- Stops what a cart's drive wheel flings up from reaching the electrics beside it.
- Datum: x = 0 at the axle, y from the cart's middle plane, z from the floor.
- Tyre 200 mm across and 40 wide, centred at y = 200, z = 100. It rises up to 15 mm over bumps.
- It comes through a deck slot 180 long, from y = 177 to 228. The deck's top is at z = 175, with M4 threads at x = ±100, y = 208.
- Outward, a light pane closes the space at y = 228. A light strip 10 high and 3 thick runs along the pane's inside at z = 200.
- A tray lies above at z = 225; electrics reach out to y = 170, to 177 beyond 100 mm from the axle and to 190 beyond 110 mm; posts 25 across stand at x = 150, y = 205.
- Wet floors, no load but spray. 40 a year.

Forty a year of a thin hood with no load suits filament printing, and PETG stands water and floor cleaner. The hood needs only an inner wall and a roof, because the light pane shuts the outer side.

The roof's inside is at z = 219, which leaves 4 mm over the tyre at its highest. Its flanks slope down to the slot's ends, following the tyre. The walls are 2 mm, so the top ends at 221, 4 mm under the tray. The inner wall stands 3 mm off the tyre.

It prints lying on that inner wall, with the open side up. The two screw tabs, 3 mm thick, grow out on a slant of 16 mm across in 20 up, so they need no support. A notch 11 mm high and 3.2 deep in each flank's outer edge lets the light strip pass. The edge itself stops 0.3 mm short of the pane.

CAD program (CadQuery, mm):

```python
"""Wheel arch. Keeps what the tread flings off the electrics. It clears the tyre at its highest, and the light pane shuts it outward."""

import cadquery as cq

CLEARANCE = {2.5: 2.9, 3: 3.4, 4: 4.5, 5: 5.5, 6: 6.6, 8: 9.0}
WAIST_TOP = 225
LIGHT_STRIP_WIDTH, LIGHT_STRIP_THICK = 10, 3
DECK_TOP = 170 + 5
ARCH_TOP, ARCH_CROWN, ARCH_KNEE = 219, 45, 10
ARCH_SCREW = (100, 208)

WAIST_Z = (DECK_TOP + WAIST_TOP) / 2

length, inner, outer = 180, 177, 228
t = 2
reach, tab = 16, 3
near, far = inner - t, outer - 0.3


def both_ends(points):
    return points + [(-x, y) for x, y in points[::-1]]


def hump(grow):
    points = both_ends([
        (length / 2 + grow, DECK_TOP),
        (length / 2 + grow, DECK_TOP + ARCH_KNEE + grow / 2),
        (ARCH_CROWN + grow / 3, ARCH_TOP + grow),
    ])
    return (
        cq.Sketch()
        .polygon(points + points[:1])
        .vertices(">>Y[1]").fillet(10 + grow)
        .reset()
        .vertices(">Y").fillet(20 + grow)
        .reset()
    )


arch = cq.Workplane("XZ", origin=(0, far, 0)).placeSketch(hump(t)).extrude(far - near)

tabs = (
    cq.Workplane("XY", origin=(0, 0, DECK_TOP))
    .polyline(both_ends([
        (length / 2 + t, near),
        (length / 2 + t + reach, near + reach + 4),
        (length / 2 + t + reach, far),
    ]))
    .close()
    .extrude(tab)
    .edges("|Z and >Y")
    .fillet(3)
)

hollow = cq.Workplane("XZ", origin=(0, outer, 0)).placeSketch(hump(0)).extrude(outer - inner)

light_strip = cq.Workplane("XY", origin=(0, outer, WAIST_Z)).box(
    2 * length, 2 * LIGHT_STRIP_THICK + 1, LIGHT_STRIP_WIDTH + 1
)

x, y = ARCH_SCREW
screws = (
    cq.Workplane("XY", origin=(0, 0, DECK_TOP))
    .pushPoints([(x, y), (-x, y)])
    .circle(CLEARANCE[4] / 2)
    .extrude(tab)
)

result = arch.union(tabs).cut(hollow).cut(light_strip).cut(screws)
```
